Four AA cells in series feed a toy's remote. At three places a contact must join the plus of one cell to the minus of its neighbour. Datum: midway between the two cells; heights from the remote's back.
- Cell axes: 14.8 mm apart, 8.7 mm high. A plus pip is about 5 mm across.
- At minus a coil spring of 5 mm outside diameter and 0.45 mm wire is soldered on. It pushes with up to 5 N.
- Housing: a groove 0.4 mm thick and 25.85 mm wide against the bay's end wall, closed at 15.4 mm. The contact goes in from the cover's side, where the cover lies up to 1.5 mm.
- A rib on each cell's outer side stands 1.6 mm off the wall. A reversed cell's flat end rests on it and must not touch the contact.
- Plus and minus change sides from place to place, and one part should fit all three.
- Current 35 mA. Damp hands, years in a drawer. 300,000 a year.

A flat strip with two raised bosses does both jobs, and at this number it is stamped, from 0.3 mm DC01 steel. Nickel plating keeps rust off and takes solder.

Both bosses are alike: 2.5 mm across the top, 0.8 mm high, with 45 degree sides. Their foot is therefore 4.1 mm wide, which is the inside of the spring, so either boss centres a spring or meets a pip. That makes one part fit all three places.

A boss's top stands 1.1 mm from the wall, 0.5 mm below the ribs. A pip reaches between the ribs to touch it; a flat end can't.

The strip is 25.8 mm wide and runs from 1.6 to 15.4 mm high, so the groove's end and the cover hold it between them. Near the top a barb on each side reaches out 0.2 mm and bites into the plastic, which holds the strip while the cover is off. There is also a 1.5 mm hole at 13.6 mm.

The part in CadQuery (millimetres):

```python
"""Bridge contact, lying flat: x counts from midway between the cells, y is the height from the remote's back, and z points from the bay's end wall toward the cells."""

import cadquery as cq

CELL_PITCH = 14.8
CELL_Z = 8.7
CONTACT, CONTACT_W, CONTACT_Z, CONTACT_BARB = 0.3, 11, (1.6, 15.4), (13, 0.2)  # barb: height, reach
BUTTON = (2.5, 0.8)
LUG_HOLE = 1.5

CONTACT_HOLE_Z = 13.6


def barb():
    """A barb's corners: out from the strip's edge, and up."""
    high, reach = CONTACT_BARB
    return [(0, high), (reach, high + 0.1), (0, high + 1.5)]


places = (-CELL_PITCH / 2, CELL_PITCH / 2)

(across, proud), (low, high) = BUTTON, CONTACT_Z
edge = places[-1] + CONTACT_W / 2

# barbs, which bite into the grooves
side = [(edge, low), *[(edge + x, y) for x, y in barb()], (edge, high)]
strip = (
    cq.Workplane("XY")
    .polyline(side + [(-x, y) for x, y in reversed(side)])
    .close()
    .moveTo(0, CONTACT_HOLE_Z)
    .circle(LUG_HOLE / 2)
    .extrude(CONTACT)
)

# buttons with 45 degree flanks, pressed out of the strip
button = cq.Solid.makeCone(across / 2 + proud, across / 2, proud)
buttons = (
    cq.Workplane("XY")
    .pushPoints([(x, CELL_Z) for x in places])
    .eachpoint(lambda loc: button.moved(loc))
)

result = strip.union(buttons.translate((0, 0, CONTACT))).cut(buttons)
```
